On a tracked vehicle, turning an M12 screw moves a spring pack along and so tensions the track. The part in question travels 59 mm along that screw and pushes the pack with up to 3,000 N. At the far end of the travel, the screw's full thread reaches only 12 mm into the part. The pack ends in a steel cup with a flange 42 mm across and an 18 mm bore, 11 mm deep, on the screw's axis; behind it a 17 mm bore runs on and takes the screw's end. The screw turns and this part must not: a flat beam face runs alongside, 22 mm from the axis, and on the opposite side wheel rims turn 25 mm from it. It works in mud, and 24 are needed a year.

It is a nut that must join the cup and keep itself from turning. I make the flange square, 40 × 40 and 8 thick. Its flat stands 2 mm off the beam, while its corners reach about 27 mm from the axis, more than the 22 available, so it can only rock a little before the beam stops it. On the other side it clears the wheels by 5 mm, or by 3 mm when it has rocked against the beam.

A round spigot, 18.06 across and 10 long, is pressed into the cup's 18 mm bore. The flange covers most of the cup's end and takes the thrust.

The thread runs through flange and spigot, 18 mm or one and a half diameters, of which the screw fills 12 mm at the far end of the travel. At 3,000 N the shear there is about 11 MPa, which leaves room for wear and dirt.

Turning from square bar leaves the flange's sides as they come. Free-cutting steel suits the tapping, and zinc plating guards against rust.

The model, in build123d:

```python
"""Screw seat. Pressed into the cup, it runs on the tension screw; the beam keeps its square flange from turning."""

from build123d import *

LEFT = (1, 0, 0)
REAR = (0, 1, 0)
UP = (0, 0, 1)
LEAD_IN = 0.5
CUP_BORE = 18
RUNNER, RUNNER_T, RUNNER_THREAD = 40, 8, 18  # the seat that runs on the screw


def outline(points, plane=Plane.XY, radius=0):
    """A polygon; a third number on a corner is its own radius."""
    with BuildSketch(plane) as sketch:
        with BuildLine():
            Polyline(*[p[:2] for p in points], close=True)
        make_face()
        for p in points:
            if r := p[2] if len(p) > 2 else radius:
                fillet(sketch.vertices().sort_by_distance((p[0], p[1], 0))[0], r)
    return sketch.sketch


def across(x):
    return Plane.YZ.offset(x)


def facing(y):
    return Plane.XZ.offset(-y)


def level(z):
    return Plane.XY.offset(z)


def turn(profile):
    """Revolves (radius, z) corners about z."""
    revolve(outline(profile, Plane.XZ), Axis.Z)


def block(xs, ys, zs, radius=0, along=Axis.Z, mode=Mode.ADD):
    """A box between limits, its edges along one axis rounded."""
    plane, us, vs, ws, way = (across, ys, zs, xs, LEFT) if along == Axis.X else (facing, xs, zs, ys, REAR) if along == Axis.Y else (level, xs, ys, zs, UP)
    corners = [(us[0], vs[0]), (us[1], vs[0]), (us[1], vs[1]), (us[0], vs[1])]
    extrude(outline(corners, plane(ws[0]), radius), ws[1] - ws[0], dir=way, mode=mode)


def span(size, centre=0):
    return centre - size / 2, centre + size / 2


RUNNER_FIT = (CUP_BORE + 0.06) / 2
RUNNER_END = RUNNER_THREAD - RUNNER_T
SCREW_SEAT_PROFILE = [(6, -RUNNER_T), (0.7 * RUNNER, -RUNNER_T), (0.7 * RUNNER, 0), (RUNNER_FIT, 0), (RUNNER_FIT, RUNNER_END - 1), (RUNNER_FIT - LEAD_IN, RUNNER_END), (6, RUNNER_END)]

with BuildPart() as part:
    turn(SCREW_SEAT_PROFILE)
    block(span(RUNNER), span(RUNNER), (-RUNNER_T, RUNNER_END), 2, mode=Mode.INTERSECT)

result = part.part
```
